Eleven circuit boards, 230 g in all, sit on the sheet floor of a rover's front housing. Design what carries them; one a year.

Datum: the back wall's outside, the centre line, the floor's top. Sizes are x by y, centres as (x, y), in mm.
- Arm controller 70 × 55 at (128, 0), screwed at four corners.
- The rest are screwed at two opposite corners, the one towards −x and −y and the one towards +x and +y: wheel drivers 53 × 28 at (128, ±90); arm drivers 40 × 28 at (60, ±56), (60, ±88) and (128, 52); fuse block 50 × 76 at (60, 0); junction board 34 × 34 at (128, −52); USB hub 50 × 30 at (135, 126).
- Screw centres lie 4 mm in from the edges. Solder points need 5 mm of air below.
- Floor holes for M3: (93, ±52), (163, ±52).
- Socket nuts, 30 mm across corners, stand at (40, ±122).
- Free floor: x 2 to 174, y ±300.

The boards need 24 screw points at one height, and loose standoffs would mean 24 more holes in the housing's floor. One printed piece carries them all on four floor screws. Powder-printed PA12 needs no tool, and it insulates.

Each boss is 7 mm across and stands 6 mm above the base, which gives the solder points their air. A 2.3 mm hole takes a 2.9 mm tapping screw.

The base is 2.5 mm thick. A rim and ribs between the rows, 2 mm wide and 4 mm high, stiffen it. But the rim runs under the outer 2 mm of the wheel driver at (128, −90), and under a corner of the one at (128, 90). Over the full rim a solder point there would have 2 mm of air, not 5, so under both boards, and for 1 mm round them, the rim is only 1 mm high. Windows under the five largest boards save powder.

The plan is a rectangle with a step. Only the part under the USB hub goes beyond y = 104, and it starts at x = 104. So the tray passes both socket nuts with 3 mm to spare.

The model, in CadQuery:

```python
"""Front tray."""

import cadquery as cq

FRAME_W = 305
FRONT_X = 437.5
HOUSING_BACK = FRONT_X + FRAME_W / 2
TRAY_BASE, BOSS_H = 2.5, 6
# boards: x, y, long, wide, screws
ARM_BOARD = (718, 0, 70, 55, 4)
FRONT_DRIVERS = [(718, y, 53, 28, 2) for y in (-90, 90)]
ARM_DRIVERS = [*[(650, y, 40, 28, 2) for y in (-88, -56, 56, 88)], (718, 52, 40, 28, 2)]  # shoulder, elbow, wrist, gripper, turntable
FUSE_BLOCK, USB_HUB = (650, 0, 50, 76, 2), (725, 126, 50, 30, 2)
FRONT_JUNCTION = (718, -52, 34, 34, 2)
FRONT_TRAY_SCREWS = [(x, y) for x in (683, 753) for y in (-52, 52)]
CLEAR = {2: 2.4, 3: 3.4, 4: 4.5, 5: 5.5, 6: 6.6}


def block(x, y, long, wide, start, end):
    return cq.Workplane("XY", origin=(x, y, start)).rect(long, wide).extrude(end - start)


def cylinders(points, d, height):
    return cq.Workplane("XY").pushPoints(points).circle(d / 2).extrude(height)


def board_screws(board):
    x, y, long, wide, screws = board
    a, b = long / 2 - 4, wide / 2 - 4
    return [(x - a, y - b), (x + a, y + b), (x - a, y + b), (x + a, y - b)][:screws]


shape = [(622, -104), (762, -104), (762, 146), (694, 146), (694, 104), (622, 104)]
inside = [(624, -102), (760, -102), (760, 144), (696, 144), (696, 102), (624, 102)]
ribs = [((677, -102), (677, 102)), *[((677, y), (760, y)) for y in (-72, 72)], ((696, 108), (760, 108))]
boards = [ARM_BOARD, *FRONT_DRIVERS, *ARM_DRIVERS, FUSE_BLOCK, FRONT_JUNCTION, USB_HUB]

tray = cq.Workplane("XY").polyline(shape).close().extrude(TRAY_BASE + 4).edges("|Z").fillet(4)
pocket = (
    cq.Workplane("XY", origin=(0, 0, TRAY_BASE))
    .polyline(inside)
    .close()
    .extrude(4)
    .edges("|Z and (>X or <X or >Y)")
    .fillet(2)
    .edges(cq.selectors.NearestToPointSelector((696, 102, TRAY_BASE + 2)))
    .fillet(6)
)
tray = tray.cut(pocket)  # leaves a stiffening rim

for (x0, y0), (x1, y1) in ribs:
    tray = tray.union(block((x0 + x1) / 2, (y0 + y1) / 2, x1 - x0 + 2, y1 - y0 + 2, 0, TRAY_BASE + 4))

for board in boards:
    x, y, long, wide, _ = board
    if board in FRONT_DRIVERS:  # they reach over the rim, which stays 1 high there to leave their solder points 5 of air
        tray = tray.cut(block(x, y, long + 2, wide + 2, TRAY_BASE + 1, TRAY_BASE + 4))
    if long > 45 and wide > 25:
        tray = tray.cut(block(x, y, long - 20, wide - 12, 0, TRAY_BASE).edges("|Z").fillet(4))
    tray = tray.union(cylinders(board_screws(board), 7, TRAY_BASE + BOSS_H))
    tray = tray.cut(cylinders(board_screws(board), 2.3, TRAY_BASE + BOSS_H))

tray = tray.cut(cylinders(FRONT_TRAY_SCREWS, CLEAR[3], TRAY_BASE))

result = tray.translate((-HOUSING_BACK, 0, 0))
```
